A pool cleaner's two motors each drive a sealed shaft through a floating acetal disc, which lets motor and shaft lie 0.5 mm out of line. Design the piece that joins motor to disc.

All distances are from the motor's face:
- motor shaft 8 mm, 20 mm long, with one flat from 5 to 20 mm that leaves it 7 mm thick;
- motor screw heads reach 4.4 mm;
- disc 16 mm across with a 9 mm bore. Its near face lies at 15.2 mm and has a slot right across, 4.1 mm wide and 3 mm deep.

The travel motor gives 0.5 N m, or 0.95 N m at its current limit, in both directions. The pump motor gives at most 0.15 N m at up to 2,700 rpm. The space is dry. The motor is lowered in with this piece already on it, and the disc must slide freely along its slot. Quantity: 60,000 a year, one design for both motors.

The disc's slot calls for a tongue: 4 mm wide and 3 mm high, across a 16 mm hub. The hub runs from 5 mm, where the flat begins, to 15 mm, and the tongue ends at 18 mm, 0.2 mm short of the slot's floor.

At 0.95 N m each half of the tongue pushes with about 77 N on 3.4 × 2.8 mm, or 8 MPa. The motor's flat is worse off. The lead-in leaves it 12.5 mm of bore, the last 3 mm in a tongue only 4 mm wide, so half its width offers 31 mm². Spread evenly, 950 / 1.7 ≈ 560 N on that is about 18 MPa on average. That asks for glass-filled nylon rather than acetal, and for a bore that runs on through the tongue to use all 12.5 mm.

The bore is moulded with its flat. From a short lead-in to the tongue's end they run parallel, 8.04 mm across and with the flat 3.02 mm from the axis, on a polished core with a sleeve ejector.

Draft would spoil the even spread. Even 0.55° opens the flat by 0.12 mm toward the motor, far more than the nylon gives under 18 MPa, so the load gathers at the tongue's end. If the tongue's 3 mm take it all, 950 / 1.33 ≈ 710 N on 2 × 3 mm is about 120 MPa, which is about the strength of moist glass-filled nylon.

No screw is needed, since motor and disc keep the hub in place once the motor is mounted. On a motor that is lowered in shaft first, a dab of PAO grease holds hub and disc until then. Silicone grease won't do, as its vapour wears the brushes of motors in a closed space.

CAD program (FreeCAD, mm):

```python
"""Coupling hub. It sits on the motor's flat; its tongue lies along x."""

import math
import FreeCAD as App
import Part
from FreeCAD import Vector

DRAFT = 0.7
MOTOR_SHAFT_D = 8
MOTOR_FLAT = 3
COUPLING_D = 16
TONGUE_W = 4
TONGUE_H = 3
COUPLING_HUB_Z = (5, 15)


def slab(x0, x1, y0, y1, z0, z1):
    return Part.makeBox(abs(x1 - x0), abs(y1 - y0), abs(z1 - z0), Vector(min(x0, x1), min(y0, y1), min(z0, z1)))


def rod(diameter, start, end, draft=0.0):
    """A pin of that diameter at start, which narrows toward end by its draft."""
    way = end - start
    if not draft:
        return Part.makeCylinder(diameter / 2, way.Length, start, way)
    return Part.makeCone(diameter / 2, diameter / 2 - way.Length * math.tan(math.radians(draft)), way.Length, start, way)


def post(diameter, z0, z1, draft=0.0):
    return rod(diameter, Vector(0, 0, z0), Vector(0, 0, z1), draft)


def flatted_bore(diameter, mouth, floor, sides=(-1, 1)):
    """The seat on a shaft's end, with a flat on each of those sides of x. It has no draft, so that the flat bears along its whole length."""
    flats = [slab(s * (MOTOR_FLAT + 0.02), s * diameter, -diameter, diameter, floor, mouth) for s in sides]
    return post(diameter + 0.04, mouth, floor).cut(flats)


low, top = COUPLING_HUB_Z
hub = post(COUPLING_D, low, top + TONGUE_H, DRAFT)

side = slab(-COUPLING_D, COUPLING_D, TONGUE_W / 2, COUPLING_D, top, top + TONGUE_H)
hub = hub.cut([side, side.mirror(Vector(0, 0, 0), Vector(0, 1, 0))])

hub = hub.cut(flatted_bore(MOTOR_SHAFT_D, low, top + TONGUE_H, (1,)))
hub = hub.cut(post(MOTOR_SHAFT_D + 1, low, low + 0.5, 45))

result = hub.removeSplitter()
Part.show(result)
```
